- Inside a toy's drive box, one piece must hold down two gear units and the battery and carry the circuit board.
- Datum: x from the box's middle, y from the front screws, z from the top of the units' ears.
- Ears: screws of 2.2 mm at x ±12.3, y 0 and 36.4, going down into the box.
- Battery: x ±6.3, y 1.9 to 33.9, top at z 6.8. It swells 0.6 mm a side. A 2 mm foam pad on top is to be pressed to 1.5 mm.
- Board: 52 × 46 × 1.2 mm, underside at z 12.3, with 2.2 × 6.5 mm tapping screws at x 0, y -1.1 and 36.9.
- Plugs are pushed into the board by hand, the user's one at x 10, y 3.9.
- No screw point may face the battery.
- Falls from a table; 100,000 a year.

The battery lies between the two pairs of screws, so the natural shape is an upside-down channel over it with a tab at each screw. I mould it in ABS. The channel is open below and at both ends, so it comes off a plain core without slides.

It is 45 mm long and 18.8 mm wide, with 1.5 mm walls. That leaves at least 1.5 mm beside each battery face, and the roof's underside at z 8.3 presses the pad to 1.5 mm. The four tabs are 1.5 mm thick and share the gear units' own screws, so holding everything down costs no extra fasteners.

The board's two screw bosses hang down inside the channel just beyond the battery's ends, about 0.6 mm clear. Their holes are blind, 6 mm deep, so no point comes out near a cell. Six 2 mm posts prop the board on either side of the screws' line; two of them straddle the user's plug in y, so pushing it in doesn't flex the board much.

The model, in OpenSCAD:

```openscad
// Fixing piece, in the whole toy's frame: the brief's y 0 is y 49.6 here, and its z 0 is z 25.5.

$fn = 96;
eps = 0.01;

M = 8;  // one module
DRAFT = 0.6;
WALL = 1.5;
SCREW_CLEAR = 2.4;
PILOT_D = 1.7;
BOSS_D = 4.8;
SHORT_SCREW = 6.5;
AXLE_Z = 3 * M;
BOARD_T = 1.2;
BOX_BOTTOM = 10.8;
UNIT_SCREWS = [[12.3, 49.6], [12.3, 86]];
BATTERY = [12.6, 32, 20];
PAD_ROOM = 1.5;
BRIDGE_X = 9.4;
BRIDGE_Z = BOX_BOTTOM + 2 * WALL + BATTERY[2] + PAD_ROOM;
BRIDGE_Y = [45, 90];
BOARD_Y = 68;
BOARD_Z = 37.8;
BOARD_SCREWS = [[0, -19.5], [0, 18.5]];
SLOPE = tan(DRAFT);

UNIT_BOSSES = [for (side = [1, -1], p = UNIT_SCREWS) [side * p[0], p[1]]];

foot = AXLE_Z + WALL;
middle = (BRIDGE_Y[0] + BRIDGE_Y[1]) / 2;
length = BRIDGE_Y[1] - BRIDGE_Y[0];
depth = SHORT_SCREW - BOARD_T + 0.7;

// Round boss or core pin on z = 0, d across at its tip; a negative height hangs down.
// Its root reaches eps past z = 0.
module post(d, height) {
    base = d / 2 + abs(height) * SLOPE;
    root = -sign(height) * eps;
    rotate_extrude()
        polygon([[0, root], [base, root], [base, 0], [d / 2, height], [0, height]]);
}

// Block on z = 0, x by y at its foot, with draft on all four sides.
module drafted_block(x, y, height) {
    inset = 2 * height * SLOPE;
    linear_extrude(height = height, scale = [(x - inset) / x, (y - inset) / y])
        square([x, y], center = true);
}

module bridge() {
    difference() {
        union() {
            translate([0, middle, foot])
                drafted_block(2 * BRIDGE_X, length, BRIDGE_Z - foot);
            for (p = UNIT_BOSSES)
                translate([p[0] - sign(p[0]) * 0.4 - 3, p[1] - 3.5, foot])
                    cube([6, 7, WALL]);
        }
        translate([0, middle, foot - eps])
            drafted_block(2 * (BRIDGE_X - WALL) + 2 * eps * SLOPE, length + 2,
                          BRIDGE_Z - foot - WALL + eps);
    }
}

// Ties the two drive units together, holds the battery down and carries the board.
module fixing_piece() {
    difference() {
        union() {
            bridge();
            for (p = BOARD_SCREWS) translate([p[0], BOARD_Y + p[1], 0]) {
                translate([0, 0, BRIDGE_Z])
                    post(BOSS_D, BOARD_Z - BRIDGE_Z);
                // blind, so that no point faces the battery
                translate([0, 0, BRIDGE_Z - WALL / 2])
                    post(BOSS_D, BOARD_Z - BRIDGE_Z - depth - 1 + WALL / 2);
            }
            for (side = [1, -1], y = [-20.5, -9, 14.5])
                translate([side * (BRIDGE_X - 1.3), BOARD_Y + y, BRIDGE_Z])
                    post(2, BOARD_Z - BRIDGE_Z);
        }
        for (p = BOARD_SCREWS)
            translate([p[0], BOARD_Y + p[1], BOARD_Z])
                post(PILOT_D - 0.1, -depth);
        for (p = UNIT_BOSSES)
            translate([p[0], p[1], foot])
                cylinder(d = SCREW_CLEAR, h = M, center = true);
    }
}

fixing_piece();
```
